Design the deck between the base and the tray tower of a delivery robot. Positions in mm from its centre, front toward −y.

- It rests on four supports with M6 threads: (±122, 108) and, two screws each, (±108, −90.7 and −119.7).
- Four tower posts, M6, stand on it at (±82, −64) and (±110, 90). Each bears up to 470 N when the robot is shoved.
- Laser scanner on top, four M3 screws from below: (±22, −143 and −187).
- M4 screws and studs: cover (±125, −85), (±45, 160); camera (±40, −186); cable clips (−12, 0), (38, 0), (86, 62), (−110, 62), (126, 30), (−150, 30), (12, 80), (70, 30).
- Cable bundles pass at (0, −108) and (95, 150), through snap bushes for 40 mm holes.
- A cover of inner radius 225 is lowered over it. The charge socket in its wall passes the deck's edge on the way down, and reaches in to radius 214 at (−132, 169).
- 300 a year.

A flat disc joins all these points, so it is laser cut, drilled and tapped in a jig, and powder coated. There is nothing to bend.

The thickness follows from how far the load has to travel. The front tower posts stand 37 mm from the nearest support screw and the rear ones 22 mm. At 470 N the front case gives 17 N m. Over a strip of about 100 mm, 4 mm thick, that is 17,400/267 = 65 MPa, against a yield near 195 for 5052-H32. The sheet also gives an M4 thread nearly six turns.

The radius is 208. This takes in the camera's screws and the scanner's front ones, and leaves 17 mm to the cover's wall, and 6 mm to its charge socket, as the cover comes down.

M6 and M3 screws pass through clearance holes of 6.6 and 3.4, because their threads are in the neighbours. The M4 holes are tapped in the deck, so clips and studs go in from one side.

The part in FreeCAD (millimetres):

```python
"""Deck."""

import math
import FreeCAD as App
import Part
from FreeCAD import Vector

CLEAR = {3: 3.4, 4: 4.5, 5: 5.5, 6: 6.6, 10: 10.5}  # clearance holes


def mirrored(*points):
    return [(s * x, y) for x, y in points for s in (1, -1)]


def quartered(x, y):
    return mirrored((x, -y), (x, y))


PLATE_T = 4
DECK_R = 208
POSTS = mirrored((122, 108))
DECK_PORTS, PORT_D = [(0, -108), (95, 150)], 40  # cable ways
CLIP_D = 8
SMALL_CLIP_D = 4
LANES = {"supply": (0, 0), "duct": (50, 0), "left": (98, 62), "right": (-98, 62), "left edge": (138, 30), "right edge": (-138, 30)}  # clips of the cables that run fore and aft under the deck
SCANNER_CLIP, SONAR_CLIP = (60, 30), (0, 80)
ARM_L = 108
ARM_SLOPE = -13
PIVOT_Y = -ARM_L * math.cos(math.radians(ARM_SLOPE))
MOUNT_X = 108
MOUNT_SCREWS = mirrored((14.5, 0))  # along y, from the pivot
SHELL_STANDOFFS = mirrored((125, -85), (45, 160))
CAMERA_BODY = (88, 20, 20)
CAMERA_FACE = 221
CAMERA_BACK = CAMERA_FACE - CAMERA_BODY[2]
CAMERA_FOOT_HOLES = mirrored((40, 15))
SCANNER_Y = -165
SCANNER_SCREWS = 44
GAP_POSTS = mirrored((82, -64), (110, 90))  # in the scanner's blind quarter


def shifted(points, x=0, y=0):
    return [(u + x, v + y) for u, v in points]


def clip_screw(d):
    """Where a P-clip's screw lies, from its cable."""
    return d / 2 + 8


PIVOT_SCREWS = mirrored(*[(MOUNT_X, PIVOT_Y + y) for y, _ in MOUNT_SCREWS])
DECK_CLIP_HOLES = (shifted(LANES.values(), x=-clip_screw(CLIP_D))
                   + shifted([SONAR_CLIP], x=clip_screw(CLIP_D))
                   + shifted([SCANNER_CLIP], x=clip_screw(SMALL_CLIP_D)))
CAMERA_BRACKET_SCREWS = shifted(CAMERA_FOOT_HOLES, y=-CAMERA_BACK)
SCANNER_HOLES = quartered(SCANNER_SCREWS / 2, SCANNER_SCREWS / 2)

deck = Part.makeCylinder(DECK_R, PLATE_T)
holes = []
for d, places in ((PORT_D, DECK_PORTS), (CLEAR[6], POSTS + GAP_POSTS + PIVOT_SCREWS), (CLEAR[3], shifted(SCANNER_HOLES, y=SCANNER_Y)),
                  (4, SHELL_STANDOFFS + CAMERA_BRACKET_SCREWS + DECK_CLIP_HOLES)):
    for x, y in places:
        holes.append(Part.makeCylinder(d / 2, PLATE_T + 2, Vector(x, y, -1)))

result = deck.cut(holes)
Part.show(result)
```
